Design the lower half of a clamp that ties a moving gantry to a toothed belt. The belt is HTD 3M, 9 mm wide, with 1.1 mm teeth pointing down and 2.3 mm thick over the teeth. Its back lies against a fixed block. Two heels of that block, from 5 to 14 mm either side of the belt's middle, end 1.3 mm below the belt's back. Two M4 screws come up through this part at 9 mm either side of the middle. At the end of travel a pulley's axis is 26 mm away along the belt, and its flanges are 23 mm in diameter. One belt may have to carry the full 125 N peak. Make 30,000 a year.

A smooth plate would hold the belt by friction alone, so this one has teeth that fill the belt's gaps. Eight teeth at 3 mm pitch share 125 N, about 16 N each.

Their crests run the full 28 mm width and seat on the block's heels, so screw force can't crush the belt. The floor between them is 0.9 mm down, while the belt's teeth reach 1.0 mm below the heels. That leaves a 0.1 mm squeeze.

Every tooth runs straight across, so the profile is extruded in 6063 and sawn to width, with no teeth to mill. Two 4.5 mm holes are drilled in a jig, 2.25 mm clear of the belt on each side. The plate is 3.6 mm thick under the teeth. Its 24 mm length leaves at least 2.5 mm to the pulley's flange. Tumbling takes off the saw burrs before anodising.

The part in build123d (millimetres):

```python
"""Y belt clamp."""

import math
from build123d import *

SHAFT_Y = 440
GANTRY_Y = 327
BELT_PITCH = 3
BELT_BACK = 0.82
BELT_LAND = 0.38
BELT_TOOTH = 1.1
CLAMP_W = 28
CLAMP_L = 24
CLAMP_PITCH = 18
BELT_GRIP = BELT_BACK + BELT_LAND + 0.1
Y_CLAMP_T = 4.5
X, Y, Z = Vector(1, 0, 0), Vector(0, 1, 0), Vector(0, 0, 1)
CUT = Mode.SUBTRACT
SIDES = (-1, 1)
CLEARANCE = {2.5: 2.9, 2.9: 3.4, 3: 3.4, 4: 4.5}
PLANES = {"x": Plane.YZ, "y": Plane.XZ, "z": Plane.XY}
WAYS = {"x": X, "y": Y, "z": Z}


def outline(points):
    """A flat face through (u, v) or (u, v, corner radius)."""
    corners = []
    for before, p, after in zip(points[-1:] + points[:-1], points, points[1:] + points[:1]):
        here = Vector(p[0], p[1])
        if len(p) < 3 or not p[2]:
            corners.append([here])
            continue
        a, b = ((Vector(q[0], q[1]) - here).normalized() for q in (before, after))
        half = math.radians(a.get_angle(b)) / 2
        corners.append([here + a * (p[2] / math.tan(half)), here + (a + b).normalized() * (p[2] / math.sin(half) - p[2]), here + b * (p[2] / math.tan(half))])
    edges = []
    for this, following in zip(corners, corners[1:] + corners[:1]):
        if len(this) == 3:
            edges.append(Edge.make_three_point_arc(*this))
        if (following[0] - this[-1]).length > 1e-6:
            edges.append(Edge.make_line(this[-1], following[0]))
    return Face(Wire(edges))


def laid(axis, level, points):
    return Pos(WAYS[axis] * level) * (PLANES[axis] * outline(points))


def prism(axis, a, b, *outlines, mode=Mode.ADD):
    """Outlines across an axis, extruded from a to b: (y, z) across x, (x, z) across y, (x, y) across z."""
    add([Solid.extrude(laid(axis, a, points), WAYS[axis] * (b - a)) for points in outlines], mode=mode)


def rounds(d, length, way, *starts, mode=Mode.ADD):
    """Cylinders from each start along way."""
    add([Solid.make_cylinder(d / 2, length, Plane(origin=p, z_dir=way)) for p in starts], mode=mode)


CLAMP_HOLES = [(s * CLAMP_PITCH / 2, 0, -BELT_GRIP) for s in SIDES]


def clamp_section(length, thick, from_pulley):
    """A clamp plate with a tooth for each gap of the belt."""
    top, floor, half = -BELT_GRIP, 0.2 - BELT_GRIP - BELT_TOOTH, length / 2
    gaps = [u for u in (from_pulley % BELT_PITCH + k * BELT_PITCH for k in range(-6, 6)) if abs(u) <= half - 1]
    teeth = [p for u in gaps for p in ((u - 0.9, floor), (u - 0.6, top, 0.3), (u + 0.6, top, 0.3), (u + 0.9, floor))]
    return [(-half, floor), *teeth, (half, floor), (half, top - thick, 0.5), (-half, top - thick, 0.5)]


Y_CLAMP_SECTION = clamp_section(CLAMP_L, Y_CLAMP_T, SHAFT_Y - GANTRY_Y)

with BuildPart() as clamp:
    prism("x", -CLAMP_W / 2, CLAMP_W / 2, Y_CLAMP_SECTION)
    rounds(CLEARANCE[4], Y_CLAMP_T, -Z, *CLAMP_HOLES, mode=CUT)

result = clamp.part
```
